We need a mount for the gearmotor under a driven pallet conveyor; 80 a year.

Take the motor's shaft in its middle setting as datum. Two 40 mm square tubes cross the conveyor above it, centred 138.3 mm to either side, with their undersides 108 above the shaft. The motor has a 150 mm square flange with four M8 bolts at ±62 both ways, and a 25 mm shaft that needs a 40 mm opening. It weighs 17.6 kg, centred some 200 mm behind its flange.

An 11-tooth sprocket of 15.875 mm pitch sits on the shaft, with its chain 28 mm in front of the flange face. The chain runs straight up to the roller and has no tensioner of its own. Rated torque is 85 Nm, peak 130 Nm. The hall is dusty, and a fitter works here from below.

With no tensioner, the motor itself must move along the chain, which is vertical. A flat plate hung under both tubes does this with five parallel slots: one of 40 mm for the shaft and four of 9 mm for the bolts, each with 15.9 mm of travel. Laser cutting makes them all in one pass from 7.9 mm S235; the plate is then welded to the tubes and painted.

The top is 327 mm wide, to reach across both tubes. Below, the plate tapers to 160, just wider than the flange.

The chain pulls up with 85 Nm / 28.2 mm = 3.0 kN, and so presses the plate against the tubes. Chain and overhanging motor together bend it with about 107 Nm. Only the two 40 mm lengths under the tubes resist that, at roughly 127 MPa. At peak torque it is about 175 MPa, still below yield, and that decides the thickness.

The model, in OpenSCAD:

```openscad
// Conveyor motor plate.
// The motor slides down its slots to tension the chain.

$fn = 96;

eps = 0.01;
T8 = 7.94;
CLEAR_8 = 9;

ROLLER_LINK = 15.875;
ROLLER_PITCH = 10.5 * ROLLER_LINK;
SMALL_TUBE = 40;
MOTOR_DROP = 198;
MOTOR_SLOT = ROLLER_LINK;
STOP_BEARER_X = 55;
MOTOR_BEARER_X = ROLLER_PITCH / 2 + STOP_BEARER_X;
GEAR_BOLTS = 62;

half = MOTOR_BEARER_X + 25;
top = MOTOR_DROP - 50 - SMALL_TUBE;

// An upright slot; the screw's centre moves by travel.
module slot(d, travel) {
    hull()
        for (y = [-travel / 2, travel / 2])
            translate([0, y]) circle(d = d);
}

// A flat plate through its corners, rounded by radius.
module sheet(thickness, corners, radius) {
    linear_extrude(thickness)
        offset(r = radius) offset(delta = -radius)
            polygon(corners);
}

module conveyor_motor_plate() {
    rotate([90, 0, 0])
        difference() {
            sheet(T8, [[-80, -88], [80, -88], [half, 50], [half, top], [-half, top], [-half, 50]], 5);

            translate([0, 0, -eps])
                linear_extrude(T8 + 2 * eps) {
                    slot(40, MOTOR_SLOT);
                    for (x = [-GEAR_BOLTS, GEAR_BOLTS], y = [-GEAR_BOLTS, GEAR_BOLTS])
                        translate([x, y]) slot(CLEAR_8, MOTOR_SLOT);
                }
        }
}

conveyor_motor_plate();
```
